Inside a hollow shoulder drive, a tube must link the first planet carrier to a magnetic code disc at the rear, so that the disc turns with the carrier. Wires pass through the middle in a fixed liner, 5.7 mm outside.

Zero is the disc's front face, forward positive:

- disc: 7 mm bore, -1.4 to 0
- fixed plain bush: 8 mm bore, 0.1 to 22.5
- sun gear, turning at another speed: 9 mm bore, 23.1 to 29.7
- carrier: 8.6 mm bore, 30.3 to 36.7
- next carrier's plate: from 37
- liner's collar: behind -2.4

It turns at up to 1,600 rpm and carries only the disc's drag. The bush must also hold it endways. The tube should screen the wires and not disturb the disc's field. 8,000 a year.

The load is next to nothing; what matters is a thin, straight wall between the liner and four different bores. I start from drawn stainless tube, 8.5 mm outside and 6 inside, and turn only what must run true. 304 is nearly non-magnetic when annealed, but cold drawing makes it somewhat magnetic. So I order the tube annealed after its last draw, and it leaves the code disc's field alone.

The front 13.9 mm keep the drawn skin. That passes the sun with 0.25 mm all round and leaves 0.05 for adhesive in the carrier. The next 22.6 mm are turned to 7.96 for the bush. The step between the two stands 0.1 mm ahead of the bush, and the disc 0.1 behind it, so end play is 0.2 without a further part.

The rear journal is 6.96 mm and 1.8 long, with a shoulder that sets the disc square. The bore leaves 0.15 mm round the liner.

CAD program (CadQuery, mm):

```python
"""Shoulder cable tube. Z points forward from the drive's output face; the brief's zero, the disc's front face, is its steel back at disc_z, z = -49."""

import cadquery as cq

LEAD_IN = 0.4
SLIP = 0.04  # play on the diameter of pilots and bonded seats

# The small drive
length = 62
roller = (30, 41, 5)  # crossed roller bearing: bore, outside, width
gear = (42, 48.5, 12.5, 0.4)  # ring gear: pitch circle, outside, width, module
motor = (50, 35, 26, 2)  # stator outside, stator bore, rotor bore, height of the end windings
tube = 8  # outside of the cable tube
output_disc_bore = 7

LIP = 5  # output face to the crossed roller bearing
CAP_HEIGHT = 10.2
DISC, READ_GAP, CHIP_HEIGHT = 1.4, 0.4, 1  # a code disc's thickness, the air under it, and the height of its chip and of the power switches
TUBE_WALL = 1
TUBE_EDGE = 0.15  # broken edges at the cable tube's journals

gear_z = -LIP - roller[2]
stack_z = gear_z - gear[2] - 0.5 - motor[3]
board_z = CAP_HEIGHT - length
disc_z = board_z + CHIP_HEIGHT + READ_GAP + DISC  # the back of the output's code disc

SHOULDER_TUBE = 8.5  # as drawn, where it is bonded into the first carrier
SPIGOT_END = stack_z - 1.5


def shoulder_tube_profile():
    """In a shoulder pitch drive the tube and the second code disc turn with the first carrier. Against the rotor's 32 turns that disc makes 9,
    so that the two give the angle over two turns of the output"""
    end, front = board_z + CHIP_HEIGHT, gear_z - 2.5
    bore, r, seat, journal = tube / 2 - TUBE_WALL, (tube - SLIP) / 2, SHOULDER_TUBE / 2, (output_disc_bore - SLIP) / 2
    return [(bore, end), (journal - TUBE_EDGE, end), (journal, end + TUBE_EDGE), (journal, disc_z), (r - TUBE_EDGE, disc_z), (r, disc_z + TUBE_EDGE), (r, SPIGOT_END + 0.1),
            (seat, SPIGOT_END + 0.1), (seat, front - LEAD_IN), (seat - LEAD_IN, front), (bore, front)]


result = cq.Workplane("XZ").polyline(shoulder_tube_profile()).close().revolve(360, (0, 0), (0, 1))
```
